Design a roof panel for the fume hood above a welding cell. It bridges a frame and lies loose on a ledge at each end until it is screwed down.

Measured from the panel's middle: the frame's inner faces are at ±857.5 lengthwise, and the ledges reach 30 inward from them. Each ledge has one pilot hole for a 4.8 tapping screw, at ±842.5 on the centreline; under one panel of the three, both lie 1 to the same side of it. The neighbouring panels begin at ±156 crosswise; one panel of the three has the frame's side on one hand instead, at 157. If all five panels of the row filled their bays, they would have 2 to spare in the frame. The frame's top is 62 above the ledge, and nothing may stand above it.

Warm fume collects underneath and has to flow along to the outlets. Nobody walks on the roof, but a fitter may lean on a panel with 200 N. Three go into each cell, so 120 a year.

A flat 1.5 mm sheet over this span would sag by some 200 mm under its own weight, so the shape has to carry it. I fold both long edges up by 60. They stay 2 under the frame's top, and the underside remains smooth for the fume.

With these ribs the section has about 165,000 mm⁴. A fitter's 200 N in the middle then bends the ribs by 0.6 mm, at 26 MPa. Under his hand the flat sheet between them gives more: by up to 5 mm, at some 130 MPa if the hand bears on a patch 80 across. DC01 yields at 140 or above, so it springs back. Sheet of 2 mm would give by only some 2 mm there, at 73 MPa, but the panel would weigh 11.5 kg for those who lift it overhead; now it is under 9 kg.

DC01 folds cleanly at the 3 mm inner radius. The pan is 1,711 long, which leaves 2 at each end for dropping it in, with 28 resting on each ledge. It is 311 wide in a bay of 312. At the full 312 the row of five would have only 2 to spare, and panels that each came out 0.5 wide would take 2.5 and keep the last one out. With these three 1 narrower the row has 5 to spare, so each of the five may come out up to 1 wide, and an ordinary ±0.5 over this panel's folds will do. Its two screw holes are 7.5 across for a 4.8 screw, because frame and folds will not agree to the tenth. That gives 1.35 each way. Where the pilot holes lie 1 to the side, only 0.35 of it is left, so that panel is pushed over by 0.5, up to the next one, before it is screwed down, and then has 0.85.

The model, in build123d:

```python
"""Rear narrow pan."""

import math
from itertools import accumulate
from build123d import *

THREADS = {3: (0.5, 3.4, 5.5), 4: (0.7, 4.5, 7), 5: (0.8, 5.5, 8.5), 6: (1, 6.6, 10), 8: (1.25, 9, 13), 10: (1.5, 11, 16), 12: (1.75, 13.5, 18), 16: (2, 17.5, 24)}
TAPPING = {4.2: (3.2, 4.5), 4.8: (3.7, 5.5), 6.3: (4.9, 7)}  # pilot and clearance holes of tapping screws
HOOD_XS = (-4010, -2045, 250)
MODULES = {"Rear": HOOD_XS[1] - HOOD_XS[0], "Front": HOOD_XS[2] - HOOD_XS[1]}
PROFILE_W = 125
LEDGE_W = 30
PAN_T, PAN_RIB, PAN_SCREW_YS = 1.5, 60, (-1263, -951, -600, -280, 280, 600, 951, 1263)
PAN_WIDTHS = {"narrow": 312, "middle": 918, "wide": 984}
PAN_PLAY = 1  # the pan is so much narrower than its bay, for folds that come out wide
PAN_ROW = ("narrow", "narrow", "middle", "narrow", "wide")
DEFLECTOR = (600, 520, 90, 30)  # length, width, drop, flange
BRANCH_D = 250
DUCT_T = 1
PORT_X, PORT_YS = -940, {"middle": -490, "wide": 750}
COLLAR_PCD = 380
WIRE_DRUM_AT = (-3630, -1060)
BALANCER_Y = -580
LOW = (Align.CENTER, Align.CENTER, Align.MIN)
CUT = Mode.SUBTRACT
CENTRE = ((0, 0),)
FRONT, SIDE = Plane.XZ, Plane.YZ  # x, z and depth -y; y, z and depth x


def polar(r, angle):
    return r * math.cos(math.radians(angle)), r * math.sin(math.radians(angle))


def circle_of(d, n, start=None, centre=(0, 0)):
    start = 180 / n if start is None else start
    return [(centre[0] + x, centre[1] + y) for x, y in (polar(d / 2, start + 360 * k / n) for k in range(n))]


def corners(w, h, centre=(0, 0)):
    return [(centre[0] + a * w / 2, centre[1] + b * h / 2) for a in (-1, 1) for b in (-1, 1)]


def disc(d, zs, at=CENTRE, on=Plane.XY, mode=Mode.ADD):
    with Locations(*[on.location * Pos(x, y, min(zs)) for x, y in at]):
        Cylinder(d / 2, abs(zs[1] - zs[0]), align=LOW, mode=mode)


def bore(d, zs, at=CENTRE, on=Plane.XY):
    disc(d, zs, at, on, CUT)


def slab(sketch, zs, on=Plane.XY, mode=Mode.ADD, taper=0):
    extrude(on.offset(zs[0]) * sketch, amount=abs(zs[1] - zs[0]), dir=on.z_dir * (1 if zs[1] > zs[0] else -1), taper=taper, mode=mode)


def outline(points, radius=0):
    area = sum(a[0] * b[1] - a[1] * b[0] for a, b in zip(points, [*points[1:], points[0]]))
    with BuildSketch(mode=Mode.PRIVATE) as s:
        Polygon(*(points if area > 0 else points[::-1]), align=None)
        if radius:
            fillet(s.vertices(), radius)
    return s.sketch


def bent(points, t, radius=0):
    """The section of sheet whose middle runs through the points, bent to the radius or to its least."""
    radius = radius or (t if t < 5 else 1.5 * t)
    p = [Vector(*q) for q in points]
    normals = [Vector(a.Y - b.Y, b.X - a.X).normalized() for a, b in zip(p, p[1:])]
    mitres = [normals[0], *((a + b) / (1 + a.dot(b)) for a, b in zip(normals, normals[1:])), normals[-1]]
    left, right = ([q + m * (side * t / 2) for q, m in zip(p, mitres)] for side in (1, -1))
    with BuildSketch(mode=Mode.PRIVATE) as s:
        add(outline([(q.X, q.Y) for q in right + left[::-1]]))
        for k in range(1, len(p) - 1):
            inner, outer = (left, right) if normals[k - 1].cross(normals[k]).Z > 0 else (right, left)
            fillet(s.vertices().sort_by_distance(inner[k])[0], radius)
            fillet(s.vertices().sort_by_distance(outer[k])[0], radius + t)
    return s.sketch


def tray(l, w, t, ends=(0, 0), sides=(0, 0), radius=0):
    """Sheet l by w over all, lying on z = 0, with flanges of these heights folded up at -x, +x and at -y, +y."""
    def section(size, highs):
        half = lambda way, high: [(way * (size - t) / 2, high), (way * (size - t) / 2, t / 2)] if high else [(way * size / 2, t / 2)]
        return bent(half(-1, highs[0]) + half(1, highs[1])[::-1], t, radius)

    flat = lambda size, highs: [way * (size / 2 - (2 if t < 5 else 2.5) * t * bool(high)) for way, high in zip((-1, 1), highs)]
    if any(ends):
        slab(section(l, ends), [-y for y in flat(w, sides)], FRONT)
    if any(sides):
        slab(section(w, sides), flat(l, ends), SIDE)


def clear(m):
    return THREADS[m][1]


def pan_places():
    """The kind and the middle y of each pan in a module."""
    edges = list(accumulate((PAN_WIDTHS[k] for k in PAN_ROW), initial=-sum(PAN_WIDTHS[k] for k in PAN_ROW) / 2))
    return [(kind, (a + b) / 2) for kind, a, b in zip(PAN_ROW, edges, edges[1:])]


def pan_holes(module, kind):
    y = next(y for k, y in pan_places() if k == kind)
    x = MODULES[module] / 2 - PROFILE_W - LEDGE_W / 2
    return [(way * x, 0 if kind == "narrow" else v - y) for way in (-1, 1) for v in PAN_SCREW_YS if abs(v - y) < PAN_WIDTHS[kind] / 2]


def deflector_holes(centre=(0, 0)):
    return corners(DEFLECTOR[0] - 100, DEFLECTOR[1] + DEFLECTOR[3], centre)


module = "Rear"
kind = "narrow"

with BuildPart() as p:
    tray(MODULES[module] - 2 * PROFILE_W - 4, PAN_WIDTHS[kind] - PAN_PLAY, PAN_T, sides=(PAN_RIB, PAN_RIB), radius=2 * PAN_T)
    bore(TAPPING[4.8][1] + 2, (0, PAN_T), pan_holes(module, kind))
    if module == "Front" and kind in PORT_YS:
        port = (PORT_X - (HOOD_XS[1] + HOOD_XS[2]) / 2, PORT_YS[kind] - next(y for k, y in pan_places() if k == kind))
        bore(BRANCH_D - 2 * DUCT_T, (0, PAN_T), [port])
        bore(TAPPING[4.8][0], (0, PAN_T), circle_of(COLLAR_PCD, 4, centre=port))
        bore(TAPPING[4.8][1], (0, PAN_T), deflector_holes(port))
    if (module, kind) == ("Rear", "middle"):  # another pan, with a hole for a spring balancer that hangs under it
        bore(clear(8), (0, PAN_T), [(WIRE_DRUM_AT[0] - (HOOD_XS[0] + HOOD_XS[1]) / 2, BALANCER_Y - dict(pan_places())[kind])])

result = p.part
```
